Mains-voltage solder joints on a circuit board hang over an earthed steel floor, and this piece keeps the two apart. With x from the case's leading end and y from the outside of its left wall, the floor is free between bends that end at y 1.6 and 84.8 and at x 1.6. The board's underside is 6.2 above it, with lead tails down to 4.7, and reaches x 164, or x 168.2 for y below 39. Posts of 5.5 diameter stand at x/y 8/5.3, 7.5/61, 97.5/6, 95.5/80.7, 164.3/22.5 and 160/79.5, and a fan begins at x 165.7 for y 40.5 to 80.5. The air can reach 60 °C; 100,000 a year.

A flat sheet is enough, since nothing loads it. Polycarbonate film of V0 grade, 0.25 mm thick, insulates, does not feed a flame and takes almost none of the 4.7 mm under the lead tails. It is cut with a steel-rule die and glued to the floor.

It runs from x 3 to 165 and from y 2 to 84.4, which keeps it off the bends so that it lies flat. It follows the board's longer left part to x 169.2 and stops 0.7 mm before the fan elsewhere.

Each post gets an 11 mm square cutout, 2.75 mm clear of it at the nearest. All six posts are close to an edge, so the cutouts are open notches and leave no thin strips to tear. Corners are rounded by 1 mm for the die.

The part in CadQuery (millimetres):

```python
"""Lower liner."""

import cadquery as cq

W = 86.4
FILM = 0.25  # insulating film
BOARD_END, BOARD_NOSE = 164, (168.2, 39)  # at the fan; x and y of the part that reaches on beside it
MOUNTS = [(8, 5.3), (7.5, 61), (97.5, 6), (95.5, 80.7), (164.3, 22.5), (160, 79.5)]
STANDOFF = (3, 5.5)


def span(u0, u1, v0, v1):
    """A rectangle of the film, between these coordinates."""
    return cq.Workplane("XY", origin=(u0, v0, 0)).rect(u1 - u0, v1 - v0, centered=False).extrude(FILM)


standoffs = cq.Workplane("XY").pushPoints(MOUNTS).rect(2 * STANDOFF[1], 2 * STANDOFF[1]).extrude(FILM)

liner = (
    span(3, BOARD_END + 1, 2, W - 2)
    .union(span(3, BOARD_NOSE[0] + 1, 2, BOARD_NOSE[1]))
    .cut(standoffs)
    .edges("|Z")
    .fillet(1)
)

result = liner
```
